Four times a year we need a sloping cover for the upper front corner of a wheel bogie. It closes the gap between two side walls whose outer faces are 1,020 mm apart. Their corners are cut off at 45° over 300 × 300 mm, which leaves a slanting edge on each. A wheel turns inside, 850 mm across its flanges, with its axis 460 mm from the line of those edges. The covers above and below are 20 mm plate, set between the walls. The cover sees no wheel load, only a fitter's boot and the stiffness it lends to the box. It is indoors and painted with the bogie.

A flat rectangle is enough. The slanting edges are 300 × √2 = 424 mm long, so the plate is 424 × 1,020 mm and ends flush with the outer faces of both walls.

I lay it on the edges instead of fitting it between the walls. Its inner face then stays 460 mm from the wheel's axis, 35 mm clear of the flange, and its ends need no fitting to the walls.

The load would allow thinner plate. I keep 20 mm S355 because the neighbouring covers use it, and one thickness serves the whole box. It is laser-cut without holes or bends, welded along the walls and painted with the bogie.

The part in build123d (millimetres):

```python
"""Bogie brow."""

from functools import cache
from math import sqrt
from build123d import *

BOGIE_HALF = 510
BOGIE_BEVEL = 300
HOOD_T = 20
S355 = "structural steel S355"
BROWN = "#8d5a46 paint"
Z = Vector(0, 0, 1)


def rect(w, h, x=0, y=0, r=0):
    return [(x + sx * w / 2, y + sy * h / 2, r) for sx, sy in ((-1, -1), (1, -1), (1, 1), (-1, 1))]


def outline(corners):
    """A sketch through corners (x, y) or (x, y, radius); a number gives a circle of that diameter."""
    if isinstance(corners, Sketch):
        return corners
    with BuildSketch() as sketch:
        if isinstance(corners, (int, float)):
            Circle(corners / 2)
        else:
            Polygon(*[c[:2] for c in corners], align=None)
            for x, y, r in (c for c in corners if len(c) > 2 and c[2]):
                fillet(sketch.vertices().sort_by_distance((x, y, 0))[0], r)
    return sketch.sketch


def plate(t, shape, holes=(), windows=()):
    """A flat piece about z = 0, with round holes (x, y, d) and shaped windows."""
    sketches = [outline(s) for s in (shape, *windows)]
    with BuildPart() as part:
        with BuildSketch(Plane.XY.offset(-t / 2)):
            add(sketches[0])
            for x, y, d in holes:
                with Locations((x, y)):
                    Circle(d / 2, mode=Mode.SUBTRACT)
            if windows:
                add(sketches[1:], mode=Mode.SUBTRACT)
        extrude(amount=t, dir=Z)
    return part.part


PIECES = {}


def listed(function, entry):
    name = " ".join(w.replace("m", "M", 1) if w[1:2].isdigit() else w for w in function.__name__.split("_")[1:])
    PIECES[name[0].upper() + name[1:]] = entry
    return cache(function)


def made(material, finish, **more):
    return lambda f: listed(f, {"folder": f.__name__[5:], "material": material, "finish": finish, **more})


@made(S355, BROWN)
def make_bogie_brow():
    return plate(HOOD_T, rect(2 * BOGIE_HALF, round(BOGIE_BEVEL * sqrt(2))))


result = make_bogie_brow()
```
